This is the long link between shoulder and elbow of a 210 kg stone-carving robot. The origin is on the shoulder axis, x points to the elbow, and both axes lie along y.

- Shoulder: a reducer's case, 353 mm round, with eighteen M12 holes on a 374 mm circle; joint face at y −62, body to y −125.
- Elbow, at x 1,250: a reducer's 232 mm carrier, face at y −215, with twelve M16 threads on a 190 mm circle, reached from −y.
- A balance cylinder pulls with 36 kN on a 35 mm pin at x −44, z 212. Its rod end, 28 mm wide with a 42 mm round shoulder, swings at y −210.
- Stop buffers meet it 256 mm from the shoulder axis, 30° below x, at y −82; and 206 mm short of the elbow axis, at y −174.
- Two 42 mm conduits run along its −y side.
- A 256 mm cover closes the elbow at y −338, with four M6 screws on a 238 mm circle.
- An 8 mm gauge pin sets the zero of each axis: 262 mm from the shoulder axis, 30° below x; and 189 mm from the elbow axis, 72° below x.
- The shoulder reducer takes its grease through the link, at x −120, z 70 and at x −90, z −110.
- Elbow load: 5 kN in the plane y 0, and 4.4 kN m.
- Spray. 300 a year.

The load hangs beside the link, so it twists as well as bends, and a closed hollow section resists both. With an ear, two reducer seats, strikers and clamp pads on it, that means a cored casting. Ductile iron gives stiffness at a low price, and sand moulds suit 300 a year.

The walls are about 13 mm. At x 850 the section is 246 × 147 mm. The moment there is 4.4 + 5.0 × 0.4 = 6.4 kN m, which gives some 13 MPa; stiffness and casting set the wall, not strength.

The shoulder end is swept back to a disc of 215 mm radius, which leaves an ear for the cylinder. A 46 mm slot splits the ear, so its pin is held on both sides of the rod end. At the elbow a well of about 220 mm lets the M16 screws in from outside.

Three core holes of about 70 mm lie on the inner side. A 12 mm drain in the heel lets out the spray that enters there.

The two M12 threads for eye bolts, on the back of the ear, are 24 mm deep. An eye bolt to DIN 580 has a 20.5 mm shank, so in 18 mm of thread its collar would stand 2.5 mm off the boss and a slanting pull would bend it. The mould's parting line runs across the ends of the bosses, and on it the collar would rock. So each end is spot-faced clean, 34 mm wide and 2 mm deep, and the thread is measured from there. The drill's point stops some 7 mm short of the hollow.

CAD program (CadQuery, mm):

```python
"""Link arm."""

import math
import cadquery as cq

STOCK = 4  # machining stock on castings
PITCH = {3: 0.5, 4: 0.7, 5: 0.8, 6: 1, 8: 1.25, 10: 1.5, 12: 1.75, 16: 2, 20: 2.5, 24: 3}  # ISO 261
CLEAR = {4: 4.5, 5: 5.5, 6: 6.6, 8: 9, 10: 11, 12: 13.5, 16: 17.5, 20: 22, 24: 26}  # ISO 273
POINT = math.tan(math.radians(31))  # a 118 degree drill point, per mm of radius


def down(z, x=0, y=0):
    return cq.Plane((x, y, z), (1, 0, 0), (0, 0, -1))


def near(y, x=0, z=0):
    return cq.Plane((x, y, z), (1, 0, 0), (0, -1, 0))


def far(y, x=0, z=0):
    return cq.Plane((x, y, z), (1, 0, 0), (0, 1, 0))


def raised(plane, height):
    return cq.Plane(plane.origin + plane.zDir * height, plane.xDir, plane.zDir)


def polar(radius, angle):
    return radius * math.cos(math.radians(angle)), radius * math.sin(math.radians(angle))


def ring(count, circle):
    """Evenly spaced spots, half a step off the x axis."""
    return [polar(circle / 2, (k + 0.5) * 360 / count) for k in range(count)]


def radial(at, angle, radius):
    """A plane that looks outward from the z of another, at an angle from its x."""
    out = at.xDir * polar(1, angle)[0] + at.yDir * polar(1, angle)[1]
    return cq.Plane(at.origin + out * radius, at.zDir, out)


class Seat:
    """A round machined face, recess or bore, from its floor up to depth. core: the hole that is there before; lead: the chamfer of a fit."""

    def __init__(self, floor, d, depth=STOCK + 1, core=0, lead=0):
        self.floor, self.d, self.depth, self.core, self.lead = floor, d, depth, core, lead

    def solids(self):
        r, lead, inner = self.d / 2, self.lead, max(self.core / 2 - 3, 0)
        return [turned([(inner, 0), (r, 0), (r, self.depth - lead), *([(r + lead, self.depth)] if lead else []), (inner, self.depth)], self.floor)]


class Pocket:
    """A pad that is faced all over."""

    def __init__(self, floor, length, width, depth=STOCK + 1):
        self.floor, self.length, self.width, self.depth = floor, length, width, depth

    def solids(self):
        return [cq.Workplane(self.floor).rect(self.length, self.width).extrude(self.depth).val()]


class Holes:
    """Holes that are drilled, tapped or reamed to depth. sunk: diameter and depth of a counterbore; fine: the pitch of a fine thread."""

    def __init__(self, mouth, spots, d, depth, kind="drill", sunk=(), fine=0):
        self.mouth, self.spots, self.d, self.depth = mouth, spots, d, depth
        self.kind, self.sunk, self.fine = kind, sunk, fine

    def pitch(self):
        return self.fine or PITCH[self.d]

    def drill(self):
        """Diameter and depth of the drill that goes first."""
        if self.kind == "tap":
            return round(self.d - self.pitch(), 2), self.depth + 2 * self.pitch()
        return {"drill": (self.d, self.depth), "ream": (self.d - 0.3, self.depth)}[self.kind]

    def solids(self):
        (first, deep), r = self.drill(), self.d / 2
        mouth = [(self.sunk[0] / 2, 0), (self.sunk[0] / 2, -self.sunk[1]), (r, -self.sunk[1])] if self.sunk else [(r, 0)]
        below = [(first / 2, -self.depth), (first / 2, -deep)] if deep > self.depth else [(first / 2, -deep)] * (first < self.d)
        hole = turned([(0, 0), *mouth, (r, -self.depth), *below, (0, -deep - POINT * first / 2)])
        return [hole.moved(cq.Location(self.mouth) * cq.Location(cq.Vector(x, y, 0))) for x, y in self.spots]


class Bolting:
    """Socket screws across a parting face whose z points to the heads. grip: from there to the heads."""

    def __init__(self, face, spots, m, length, grip):
        self.face, self.spots, self.m, self.length, self.grip = face, spots, m, length, grip

    def clear(self):
        return Holes(raised(self.face, self.grip), self.spots, CLEAR[self.m], self.grip + 0.5)

    def tapped(self):
        return Holes(self.face, self.spots, self.m, math.ceil(self.length - self.grip) + 2 * PITCH[self.m], "tap")


class Reducer:
    """A cycloidal unit, measured from its carrier's face inward. flange: diameter, from, to; screws: count, circle, thread."""

    def __init__(self, length, body, flange, carrier, case_screws, carrier_screws):
        self.length, self.body, self.flange, self.carrier = length, body, flange, carrier
        self.case_screws, self.carrier_screws = case_screws, carrier_screws

    def case_bolting(self, at, length):
        (count, circle, m), (_, front, rear) = self.case_screws, self.flange
        return Bolting(raised(at, -rear), ring(count, circle), m, length, rear - front)

    def carrier_bolting(self, at, length, grip):
        count, circle, m = self.carrier_screws
        return Bolting(at, ring(count, circle), m, length, grip)


SHOULDER_OUT = 350
SHOULDER_UP = 750
LINK = 1250
R2 = Reducer(155, 353, (395, 67, 92), 290, (18, 374, 12), (16, 250, 16))
R3 = Reducer(130, 284, (325, 43, 65), 232, (16, 305, 12), (12, 190, 16))
PILOT = 5
ZERO_D = 8
R2_AT = far(30, SHOULDER_OUT, SHOULDER_UP)
BALANCER_Y = -210
STRIKER_W = 48
CLAMP_L = 128
CLAMP_W = 30
CLAMP_H = 26
CONDUIT_PITCH = 46
CLAMP_SCREW = 55
LINK_PARTING, LINK_WALL = 255, 14
LINK_ROWS = [(*row, 4, LINK_PARTING) for row in ((-102, -178, 262, 150, 324), (-40, -196, 270, 128, 330), (25, -205, 255, 114, 333), (125, -188, 200, 108, 335), (240, -158, 154, 112, 335),
             (380, -136, 131, 135, 335), (600, -124, 121, 165, 335), (850, -123, 123, 188, 335), (1050, -144, 144, 200, 335), (1240, -166, 166, 204, 335), (1416, -166, 166, 204, 335))]
LINK_ENDS = dict(start=(45, "flat"), end=(166, "z"), at=cq.Plane.named("XZ"), breaks=(7, 31))
DISC_R, DISC_Y, SCOOP_AT, SCOOP_R = 215, (-62, -141), (-215, -20), 226
EYE, EYE_FACE, EYE_SLOT, EYE_FLOOR = (-44, 212), -328, 46, -156
PIN_D = 35
PIN_HEAD_T = 8
R2_CASE = R2.case_bolting(far(R2_AT.origin.y), 45)
R3_Y, ELBOW_FACE, ELBOW_WELL, COVER_R = -215, -338, 222, 128
R3_CARRIER = R3.carrier_bolting(near(R3_Y, LINK), 55, 30)
COVER_SCREWS = Bolting(near(ELBOW_FACE, LINK), ring(4, 238), 6, 16, 4)
LINK_CLAMPS = [cq.Plane((x, -343, 0), (0, 0, 1), (0, -1, 0)) for x in (165, 335, 1030)]
LIFTING_TAPS = [Holes(radial(near(-LINK_PARTING, x, z), 66, 0), [(0, 0)], 12, 26, "tap", (34, 2)) for x, z in ((84, 252), (184, 208))]  # for eye bolts, on the back of the ear; a spot face seats the collar, and 24 of thread below it take the 20.5 shank
CORE_HOLES, CORE_HOLE_D = (430, 680, 930), 70  # on the inner side
LINK_DRAINS = Holes(near(ELBOW_FACE), [(x, side * CONDUIT_PITCH / 2) for x in CORE_HOLES for side in (-1, 1)], 8, 30)  # under the conduits
HEEL_DRAIN = Holes(down(-200, -25, -210), [(0, 0)], 12, 22)  # from the lowest corner of the hollow, which the spray enters by the core holes and the rod's slot
A2_STOP = -30
A2_STOP_R = 256
A3_STOP_R = 206
A3_STOP_Y = -174
A2_ZERO, A3_ZERO = (262, A2_STOP + 90), (189, 18)  # radius and angle on carousel and forearm, with the link upright and the forearm square to it
A2_GREASE = [(-120, 70), (-90, -110)]
R3_SEAT = R3_Y + R3.flange[2]


def section(x, y0, y1, z0, z1, n, mid, slope):
    """The outline across X at x: y0 to y1 wide at height mid, z0 to z1 high. n: 2 an ellipse, 3 full, 6 nearly square. Both halves lean in from mid by slope, the draft."""
    y, half, edges = (y0 + y1) / 2, (y1 - y0) / 2, []
    for high in (z1 - mid, z0 - mid):
        lean = min(slope * abs(high), 0.6 * half)
        turns = [k * math.pi / 400 for k in range(401)]
        rise = [abs(math.sin(t)) ** (2 / n) if 0 < k < 400 else 0 for k, t in enumerate(turns)]
        fine = [cq.Vector(x, y + (half - lean * r) * math.copysign(abs(math.cos(t)) ** (2 / n), math.cos(t)), mid + high * r) for t, r in zip(turns, rise)]
        run = [0]
        for a, b in zip(fine, fine[1:]):
            run.append(run[-1] + (b - a).Length)
        points = [fine[0]]
        for k in range(1, 12):
            s = run[-1] * k / 12
            i = sum(r <= s for r in run) - 1
            points.append(fine[i] + (fine[i + 1] - fine[i]) * ((s - run[i]) / (run[i + 1] - run[i])))
        points.append(fine[-1])
        ways = [cq.Vector(0, -lean, way * high).normalized() * (run[-1] / 12) for way in (1, -1)]
        edges.append(cq.Edge.makeSpline(points, tangents=ways, parameters=list(range(13)), scale=False))
    return cq.Wire.assembleEdges(edges)


def rounded(s, depth, how):
    """Rows that close the end s over depth: a "dome", a barrel about "z" (which narrows at its tip, for draft), or "flat" with an edge of that radius."""
    x, y0, y1, z0, z1, n, mid = s
    y, out = (y0 + y1) / 2, []
    for f in (0.12, 0.2, 0.3, 0.4, 0.5, 0.6, 0.7, 0.8, 0.87, 0.93, 0.97, 0.99, 1):
        fy, fz = {"dome": (f, f), "z": (f, 1 - (1 - f) ** 4 * 1.3), "flat": (1, 1)}[how]
        edge = abs(depth) * (1 - f) * (how == "flat")
        out.append((x + depth * (1 - math.sqrt(1 - f * f)), y + (y0 - y) * fy + edge, y + (y1 - y) * fy - edge, mid + (z0 - mid) * fz + edge, mid + (z1 - mid) * fz - edge, n, mid))
    return out


def even(rows):
    """Rows at even steps, on curves that pass through the given ones and never overshoot them: a loft through uneven sections bulges."""
    steps = [math.hypot(b[0] - a[0], max(abs(v - u) for u, v in zip(a[1:5], b[1:5]))) for a, b in zip(rows, rows[1:])]
    rates = [[(v - u) / h for u, v in zip(a, b)] for a, b, h in zip(rows, rows[1:], steps)]
    slopes = [rates[0], *([2 * p * q / (p + q) if p * q > 0 else 0 for p, q in zip(a, b)] for a, b in zip(rates, rates[1:])), rates[-1]]
    out, count = [], min(max(round(sum(steps) / 15), 20), 40)
    for i in range(count):
        s, k = i * sum(steps) / (count - 1), 0
        while k < len(steps) - 1 and s > steps[k]:
            s, k = s - steps[k], k + 1
        t, h = s / steps[k], steps[k]
        out.append([(1 + 2 * t) * (1 - t) ** 2 * a + t * (1 - t) ** 2 * h * p + t * t * (3 - 2 * t) * b + t * t * (t - 1) * h * q for a, b, p, q in zip(rows[k], rows[k + 1], slopes[k], slopes[k + 1])])
    return out


def body(rows, start, end, at, breaks, draft=1.5):
    """A smooth solid along X through rows (x, y0, y1, z0, z1, n, mid). at: where X, Y and Z lie.
    start, end: (depth, "dome", "z" or "flat") closes that end inside the first or last x. breaks: the sections at which one loft ends and the next begins."""
    rows = even(rounded(rows[0], *start) + rows[1:-1] + rounded(rows[-1], -end[0], end[1])[::-1])
    beside = [(rows[max(k - 1, 0)], rows[min(k + 1, len(rows) - 1)]) for k in range(len(rows))]
    steep = [min(math.hypot(1, max(abs(b[1] - a[1]), abs(b[2] - a[2])) / (b[0] - a[0])), 4) for a, b in beside]
    wires = [section(*r, math.tan(math.radians(draft)) * s).moved(cq.Location(at)) for r, s in zip(rows, steep)]
    ends = [0, *breaks, len(rows)]
    first, *rest = [cq.Solid.makeLoft(wires[a:b + 1]) for a, b in zip(ends, ends[1:])]
    return first.fuse(*rest, glue=True).Solids()[0]


def room_in(rows, wall, at):
    """The cored hollow of a lofted body: straight runs between sections with broken corners, a wall's thickness inside its rows."""
    sections = []
    for x, y0, y1, z0, z1, n, mid in rows:
        y, half = (y0 + y1) / 2, (y1 - y0) / 2 - wall
        quarter = [(math.cos(a) ** (2 / n), math.sin(a) ** (2 / n)) for a in map(math.radians, (14, 45, 76))]
        right = [(half * u, mid + (z0 + wall - mid) * v) for u, v in quarter[::-1]] + [(half * u, mid + (z1 - wall - mid) * v) for u, v in quarter]
        outline = cq.Wire.makePolygon([cq.Vector(x, y + side * u, z) for side in (1, -1) for u, z in right[::side]], close=True)
        sections.append(outline.moved(cq.Location(at)))
    return cq.Solid.makeLoft(sections, True)


def turned(points, at=cq.Plane.named("XY")):
    """A solid of revolution about the z of a plane, from its (r, z) outline."""
    seam = at.xDir * -0.6 + at.yDir * 0.8
    profile = cq.Workplane(cq.Plane(at.origin, seam, seam.cross(at.zDir))).polyline(points).close()
    return profile.revolve(360, (0, 0, 0), (0, 1, 0)).val()


def boss(at, d, height, draft=1.5):
    """A drafted boss whose top, d across, lies on the plane."""
    return turned([(0, 0), (d / 2, 0), (d / 2 + height * math.tan(math.radians(draft)), -height), (0, -height)], at)


def drafted(at, height, top, foot):
    """A solid from an outline on the plane to another below it."""
    solid = cq.Workplane().placeSketch(top, foot.moved(cq.Location(cq.Vector(0, 0, -height)))).loft(ruled=True)
    return solid.val().moved(cq.Location(at))


def pad(at, length, width, height, radius=10, draft=2):
    """A drafted pad whose top lies on the plane."""
    more = height * math.tan(math.radians(draft))
    top = cq.Sketch().rect(length, width).vertices().fillet(radius)
    foot = cq.Sketch().rect(length + 2 * more, width + 2 * more).vertices().fillet(radius + more)
    return drafted(at, height, top, foot)


def machined(blank, *features):
    """The blank less its machined features."""
    for kind in (Seat, Pocket, Holes):
        if cuts := [solid for feature in features if isinstance(feature, kind) for solid in feature.solids()]:
            blank = blank.cut(*cuts).clean()
    return blank


def zero_hole(at, depth, spot=(0, 0)):
    return Holes(at, [spot], ZERO_D, depth, "ream")


def clamp_screws(at):
    return Bolting(at, [(-CLAMP_SCREW, 0), (CLAMP_SCREW, 0)], 8, 65, 2 * CLAMP_H)


def clamp_pad(at, height):
    more = height * math.tan(math.radians(4))
    top = cq.Sketch().rect(CLAMP_L, CLAMP_W).vertices().chamfer(5)
    foot = cq.Sketch().rect(CLAMP_L + 2 * more, CLAMP_W + 2 * more).vertices().chamfer(5 + (2 - math.sqrt(2)) * more)
    return drafted(raised(at, STOCK), height, top, foot)


def clamp_seat(at):
    return [Pocket(at, CLAMP_L + 4, CLAMP_W + 4), clamp_screws(at).tapped()]


def lug_face(at, angle, radius, way=1):
    """A place on a plane, with its x pointing outward; way -1 turns it over."""
    out = radial(at, angle, radius)
    return cq.Plane(out.origin, out.zDir, at.zDir * way)


def plug_port(at, depth):
    """The thread for a plug, valve or gauge, M10 x 1."""
    return Holes(at, [(0, 0)], 10, depth, "tap", fine=1)


def pin_screws(at):
    return Bolting(at, [(0, -28), (0, 28)], 6, 20, PIN_HEAD_T)


EYE_AT = near(EYE_FACE, *EYE)


def scoop(more=0):
    """Sweeps the shoulder end back to the disc, and leaves the ear for the counterbalance."""
    return turned([(0, -more), (SCOOP_R + more - 14, -more), (SCOOP_R + more, 14), (SCOOP_R + more + 16, 220), (0, 220)], near(DISC_Y[1] + 1, *SCOOP_AT))


def eye_slot():
    """The gap between the ear's cheeks, in which the rod swings, and the cored hole for its pin."""
    cheek = near(BALANCER_Y + EYE_SLOT / 2, *EYE)
    slot = cq.Workplane(cheek).transformed(rotate=(0, 0, 24)).center(0, 32).rect(300, 116).extrude(EYE_SLOT).edges("|Y").fillet(10)
    slot = slot.union(cq.Workplane(cheek).circle(50).extrude(EYE_SLOT))
    return slot.union(cq.Workplane(obj=boss(raised(EYE_AT, 20), PIN_D - 7, 20 + BALANCER_Y - EYE_FACE, 0))).val()


A2_STRIKER, A3_STRIKER = lug_face(near(DISC_Y[0] - 2), A2_STOP, A2_STOP_R - 11, -1), far(R3_SEAT - STOCK, LINK - A3_STOP_R - 1)
A3_EAR = lug_face(near(A3_STOP_Y - 26, LINK), A3_ZERO[1] - 90, A3_ZERO[0] - 9, -1)


def link_room():
    room = room_in(LINK_ROWS[1:-1], LINK_WALL - 1, cq.Plane.named("XZ"))
    room = room.cut(scoop(LINK_WALL), boss(near(-400, *EYE), 124, 400, 0), boss(near(DISC_Y[1] - 3), 2 * DISC_R + 6, 100, 0), boss(near(-400, LINK), 2 * COVER_R + 6, 400, 0)).clean()
    room = room.cut(boss(A3_STRIKER, 50, 200, 0)).clean()  # leaves a pillar that ties the striker to the outer wall
    room = max(room.Solids(), key=lambda solid: solid.Volume())
    return room.fuse(eye_slot(), *[boss(far(-80, x), CORE_HOLE_D - 4, LINK_PARTING - 80, 1) for x in CORE_HOLES]).clean()


def link_body():
    face, back = DISC_Y[0] + STOCK, DISC_Y[1]
    link = body(LINK_ROWS, **LINK_ENDS).cut(scoop()).clean()
    link = link.fuse(turned([(0, face), (DISC_R - 2, face), (DISC_R, back + 14), (DISC_R - 14, back), (0, back)], far(0))).clean()
    link = link.fuse(boss(raised(EYE_AT, STOCK), 80, 60, 6), boss(far(EYE_FLOOR + 22, *EYE), 50, 36, 10)).clean()
    link = link.fuse(boss(near(ELBOW_FACE - STOCK, LINK), 2 * COVER_R + 6, 60, 12), boss(far(R3_Y + PILOT + STOCK + 6, LINK), R3.body, 40, 12)).clean()
    link = link.fuse(*[clamp_pad(at, 40) for at in LINK_CLAMPS], *[boss(taps.mouth, 40, 42, 8) for taps in LIFTING_TAPS]).clean()
    return link.fuse(pad(A2_STRIKER, 96, STRIKER_W - 1, 90, 8), pad(A3_STRIKER, 66, STRIKER_W - 2, 60, 8), pad(A3_EAR, 54, 34, LINK_PARTING + A3_EAR.origin.y, 16)).clean()


def link_cores():
    """The hollow with the slot for the rod, and the wells of both joints."""
    floor = R2_AT.origin.y - R2.length - 1
    well = boss(far(R3_Y - R3_CARRIER.grip - STOCK, LINK), ELBOW_WELL - 2, 110, 1).fuse(boss(far(-170, LINK), 118, 90, 1)).clean()
    return [link_room(), boss(near(floor - 2), R2.body - 2 * STOCK - 6, 120), well]


def link_casting():
    return link_body().cut(*link_cores()).clean()


LINK_CUTS = [
    Seat(R2_CASE.face, 2 * DISC_R + 4, core=R2.body - 2 * STOCK), Seat(far(R2_AT.origin.y - R2.length - 1), R2.body, R2.length - R2.flange[2] + 1, R2.body - 2 * STOCK - 6, 1), R2_CASE.tapped(),
    Seat(far(R3_Y + PILOT, LINK), R3.body + 10, 12, 120), Seat(far(R3_Y, LINK), R3.carrier, PILOT, 120, 1),
    Seat(COVER_SCREWS.face, 2 * COVER_R + 14, core=ELBOW_WELL), Seat(raised(R3_CARRIER.face, R3_CARRIER.grip), ELBOW_WELL - 4, core=120), R3_CARRIER.clear(), COVER_SCREWS.tapped(),
    Seat(EYE_AT, 86), Holes(EYE_AT, [(0, 0)], PIN_D, EYE_FLOOR - EYE_FACE, "ream"), pin_screws(EYE_AT).tapped(), *[cut for at in LINK_CLAMPS for cut in clamp_seat(at)],
    zero_hole(A2_STRIKER, 20, (A2_ZERO[0] - A2_STOP_R + 11, 0)), zero_hole(A3_EAR, LINK_PARTING + A3_EAR.origin.y + 1, (9, 0)), *[plug_port(near(DISC_Y[1], *spot), 18) for spot in A2_GREASE], *LIFTING_TAPS, HEEL_DRAIN]

result = cq.Workplane(obj=machined(link_casting(), LINK_DRAINS, *LINK_CUTS))
```
